- Closes the terminal box of an electric motor; fitters open it to change cables.
- The box's rim is the datum plane, with its centre as origin. It measures 64 x 42 mm outside, with walls of at least 3.5 mm, and is free of paint.
- Four M4 cheese-head screws, heads 7 x 2.6 mm, go into the rim's corners at ±26.25 and ±15.25 mm. Heads must not stand proud.
- A 1 mm rubber gasket lies between and must end up 0.8 mm thick, whatever the screws' torque.
- The lid must be earthed to the box through the joint.
- Nothing in the box rises above the rim. Above it, 10 mm is free.
- Water jets from any side.
- Yearly need: 2,000.

This is a thin shell with four bosses, which pressure die casting in A380 fills well. Only the pads and holes are machined.

The lid is 6 mm high and hollowed 3 mm from below, so the roof is 3 mm thick and the rim 3.5 mm wide, like the box's walls. The screw heads sit in 9 mm pockets 3 mm deep, which puts them 0.4 mm below the top. The bosses have a radius of 6.5 mm, so they reach 2 mm past each pocket toward the hollow. Toward the lid's edges about 1 mm of metal is left.

Under each boss a 6.5 mm pad stands 0.8 mm below the joint face. The pads meet the box metal to metal. That sets the gasket's squeeze at 20%, and kept free of paint they also earth the lid. The outer walls have 2° of draft and the hollow 6°.

The model, in FreeCAD:

```python
"""Lid. z = 0 is its joint face, 0.8 mm above the box's rim."""

import math

import FreeCAD as App
import Part
from FreeCAD import Vector


def four(x, y):
    return [(x, y), (-x, y), (-x, -y), (x, -y)]


BODY = 64
CAST_DRAFT = 2
CORE_DRAFT = 3
CLEAR = {3: 3.4, 4: 4.5}
GASKET_GAP = 0.8
PAD_D = {3: 5, 4: 6.5}
BLOCK_L = 42
BOX_WALL = 3.5
DIE_R, DIE_CORNER_R, DIE_EDGE_R = 1, 2, 0.4
LID_T, LID_R = 6, 1.5
LID_SCREWS = four(52.5 / 2, 30.5 / 2)
LID_SINK_D, LID_SINK, LID_SINK_R = 9, 3, 0.6
LID_HOLLOW, LID_BOSS_R = 3, 6.5


def rounded(corners, z):
    """The outline through square corners (x, y, radius), with the corners rounded."""
    points = [Vector(x, y, z) for x, y, r in corners]
    arcs = []
    for i, (x, y, r) in enumerate(corners):
        p = points[i]
        u = (points[i - 1] - p).normalize()
        v = (points[(i + 1) % len(points)] - p).normalize()
        middle = p + (u + v) * (r * (1 - math.sqrt(0.5)))
        arcs.append(Part.Arc(p + u * r, middle, p + v * r))
    edges = []
    for arc, following in zip(arcs, arcs[1:] + arcs[:1]):
        edges.append(arc.toShape())
        edges.append(Part.LineSegment(arc.EndPoint, following.StartPoint).toShape())
    return Part.Wire(edges)


def edges_at(shape, z):
    return [e for e in shape.Edges if abs(e.CenterOfMass.z - z) < 1e-4]


def lid_outline(z):
    inset = z * math.tan(math.radians(CAST_DRAFT))
    corners = four(BODY / 2 - inset, BLOCK_L / 2 - inset)
    return rounded([(x, y, LID_R - inset) for x, y in corners], z)


def lid_mouth(z):
    inset = z * math.tan(math.radians(2 * CORE_DRAFT))
    wall_x = BODY / 2 - BOX_WALL - inset
    wall_y = BLOCK_L / 2 - BOX_WALL - inset
    # The metal round the four lid screws, run out to the walls.
    x, y = LID_SCREWS[0]
    boss_r = LID_BOSS_R + inset
    boss_x, boss_y = x - boss_r, y - boss_r
    corner_r = DIE_CORNER_R - inset
    quarter = [
        (wall_x, boss_y, corner_r),
        (boss_x, boss_y, boss_r),
        (boss_x, wall_y, corner_r),
    ]
    half = quarter + [(-x, y, r) for x, y, r in reversed(quarter)]
    return rounded(half + [(-x, -y, r) for x, y, r in half], z)


def lid_casting():
    """The lid without its machined pads and holes; z runs up from the joint face."""
    hollow = Part.makeLoft([lid_mouth(0), lid_mouth(LID_HOLLOW)], True, True)
    hollow = hollow.makeFillet(DIE_R, edges_at(hollow, LID_HOLLOW))

    lid = Part.makeLoft([lid_outline(0), lid_outline(LID_T)], True, True)
    lid = lid.makeFillet(DIE_EDGE_R, edges_at(lid, LID_T))
    lid = lid.cut(hollow)

    floor = LID_T - LID_SINK
    floor_r = LID_SINK_D / 2 - LID_SINK * math.tan(math.radians(2 * CORE_DRAFT))
    sink = Part.makeCone(floor_r, LID_SINK_D / 2, LID_SINK, Vector(0, 0, floor))
    sink = sink.makeFillet(LID_SINK_R, edges_at(sink, floor))
    for x, y in LID_SCREWS:
        lid = lid.cut(sink.translated(Vector(x, y, 0)))
    return lid


lid = lid_casting()
pads = [
    Part.makeCylinder(PAD_D[4] / 2, GASKET_GAP, Vector(x, y, -GASKET_GAP))
    for x, y in LID_SCREWS
]
lid = lid.multiFuse(pads).removeSplitter()
for x, y in LID_SCREWS:
    lid = lid.cut(
        Part.makeCylinder(CLEAR[4] / 2, LID_T + 2 * GASKET_GAP, Vector(x, y, -2 * GASKET_GAP))
    )

result = lid
Part.show(result)
```
